The fingers of a prosthetic hand swing on a 6 mm alloy steel shaft that passes through two aluminium frame plates, each 3.42 mm thick with a reamed 8 mm hole; this part is the bearing in each plate. On the drive side a steel gear sector turns with the shaft, its face 0.7 mm outside the plate, and a finger's bone runs 0.62 mm inside it. In the other plate an angle sensor starts 0.7 mm inside. Tooth and linkage forces load the busier bearing with about 1.2 kN in the hardest pinch, over a slow swing of 70°. Ten a year, greased.

Slow swinging under high load suits a plain bush better than a ball bearing, which would not fit between an 8 mm hole and a 6 mm shaft. Phosphor bronze runs well on the steel shaft and is turned and reamed from bar.

The bush is 4.5 mm long, so 1.2 kN gives 1200 / (6 × 4.5) = 44 MPa. It is 0.04 mm larger than its hole for a press fit. Pressing closes the bore, so both bushes are reamed again in line after the plates are joined, which also lines them up for the shaft.

A flange 10 mm across and 0.5 mm thick rests on the plate's outside. It stops the bush at the right depth and faces the sector with 0.2 mm to spare, so steel never rubs on the aluminium plate. At the inside the bush stands 0.58 mm proud and does the same for the finger's bone.

The model, in build123d:

```python
"""Finger bush."""

from itertools import pairwise
from build123d import *

BUSH_PRESS = 0.04
HAND_MOTOR_PILOT = 10
BUSH_FLANGE = 0.5
PINION_BEARING = (8, 16, 5)
FINGER_BUSH_SIZE, PINION_BUSH_SIZE = (6.03, 8, 10, 4.5), (PINION_BEARING[0], HAND_MOTOR_PILOT, 11.2, 2.3)  # bore, outside, flange, length
FINGER_BUSH, PINION_BUSH = ([(bore, BUSH_FLANGE, 0.2), (flange, BUSH_FLANGE), (flange, 0), (d + BUSH_PRESS, 0), (d + BUSH_PRESS, BUSH_FLANGE - long, 0.3), (bore, BUSH_FLANGE - long, 0.2)]
                            for bore, d, flange, long in (FINGER_BUSH_SIZE, PINION_BUSH_SIZE))


def corners(profile):
    """Radius and place of each corner of a turned profile, with its chamfers."""
    points, out = [Vector(p[0] / 2, p[1]) for p in profile], []
    for k, (p, given) in enumerate(zip(points, profile)):
        out += [p + (points[(k + way) % len(points)] - p).normalized() * given[2] for way in (-1, 1)] if len(given) > 2 else [p]
    return [(p.X, p.Y) for p in out]


def shape(points, radius=0):
    """A sketch through the points, with rounded corners."""
    with BuildSketch() as s:
        Polygon(*(points if sum(a[0] * b[1] - a[1] * b[0] for a, b in pairwise([*points, points[0]])) > 0 else points[::-1]), align=None)
        if radius:
            fillet(s.vertices(), radius)
    return s.sketch


def turn(profile, axis=Axis.Z, mode=Mode.ADD):
    """Revolves a profile of diameters, places and chamfers."""
    plane = Plane.XZ if axis == Axis.Z else Plane.XY if axis == Axis.Y else Plane.YX
    revolve((plane * shape(corners(profile))).faces(), axis, mode=mode)


with BuildPart() as p:
    turn(FINGER_BUSH)

result = p.part
```
